We need the rigid ring that lines up two KF20 vacuum flanges, sets the gap between them and carries their O-ring. Take the joint's axis and mid-plane as datum.

- **Flanges:** flat faces at 1.95 mm either side of the mid-plane, each with a recess 22.2 mm across and 2.5 mm deep. The bores must line up within 0.5 mm.
- **O-ring:** 25 mm inside, 5 mm cord, centred on the mid-plane and touching both faces. It has to stay on in handling, come off by hand, and be backed against outside air pressing inward. Its bore varies by 0.3 mm either way.
- **Load:** the clamp presses the flanges together with up to 2,000 N, which the ring may have to carry alone.
- **Passage:** straight, at least 18 mm clear.

It sees 1e-8 mbar, pump oil vapour and bakes at 150 °C, and is washed and reused. We make 5,000 a year.

Everything that centres or seals has to share one axis, so the ring is turned from heavy-wall tube with bore, lips, collar and O-ring seat cut in one chucking. Bare 304 outgasses less than sulphur-bearing 303 and has no plating to flake.

The 22 mm lips, +0/-0.1, let the flanges sit at most 0.30 mm out of line. They are 2.05 mm long and stop 0.45 mm above the recess floors. A 20 mm bore leaves them a 1 mm wall.

The 3.9 mm collar is the stop. At its waist, 124 mm² lies under the load, so 2,000 N gives 16 MPa. Root fillets of R0.1 end at 22.2 mm, so a centred flange lands flat.

The seat's 25.5 mm root stretches the O-ring by 2%, more than its bore can vary. Its 2.5 mm radius follows the cord. The 26.5 mm rim asks for 6% stretch, within reach of fingers, and R0.2 edges protect the rubber.

CAD program (CadQuery, mm):

```python
"""Centering ring."""

import cadquery as cq

LIP_D = 22  # the lower lip mirrors the upper one
HEIGHT = 8
BORE_D = 20
COLLAR_D = 26.5
COLLAR_T = 3.9  # metal stop for the flanges: squeezes the stretched cord by 21%
CORD_D = 5
SEAT_D = 25.5  # at the root: stretches the O-ring by 2%, more than the tolerance of its bore
SEAT_R = CORD_D / 2  # backs the cord against the air outside
SEAT_EDGE_R = 0.2  # spares the rubber as it snaps in
ROOT_R = 0.1  # at most: ends inside the flange's recess, so that the flange lands flat on the collar
LIP_CHAMFER = 0.15  # leads into the flange's recess
BORE_CHAMFER = 0.2
COLLAR_CHAMFER = 0.1


def circles(part, diameter):
    """The round edges of one diameter, from the lowest up."""
    return (
        part.edges("%CIRCLE")
        .filter(lambda e: abs(2 * e.radius() - diameter) < 0.001)
        .sort(lambda e: e.Center().z)
    )


# Sleeve and collar
ring = (
    cq.Workplane("XY")
    .cylinder(HEIGHT, LIP_D / 2)
    .union(cq.Workplane("XY").cylinder(COLLAR_T, COLLAR_D / 2))
    .cut(cq.Workplane("XY").cylinder(HEIGHT, BORE_D / 2))
)
ring = circles(ring, BORE_D).chamfer(BORE_CHAMFER)

# Lips: rounded roots, chamfered ends
ring = circles(ring, LIP_D)[1:-1].fillet(ROOT_R)
ring = circles(ring, LIP_D)[[0, -1]].chamfer(LIP_CHAMFER)

# O-ring seat between two narrow lands
seat = (
    cq.Workplane("XZ")
    .moveTo(SEAT_D / 2 + SEAT_R, 0)
    .circle(SEAT_R)
    .revolve(360, (0, 0), (0, 1))
)
ring = ring.cut(seat)
ring = circles(ring, COLLAR_D)[1:-1].fillet(SEAT_EDGE_R)
ring = circles(ring, COLLAR_D)[[0, -1]].chamfer(COLLAR_CHAMFER)

result = ring
```
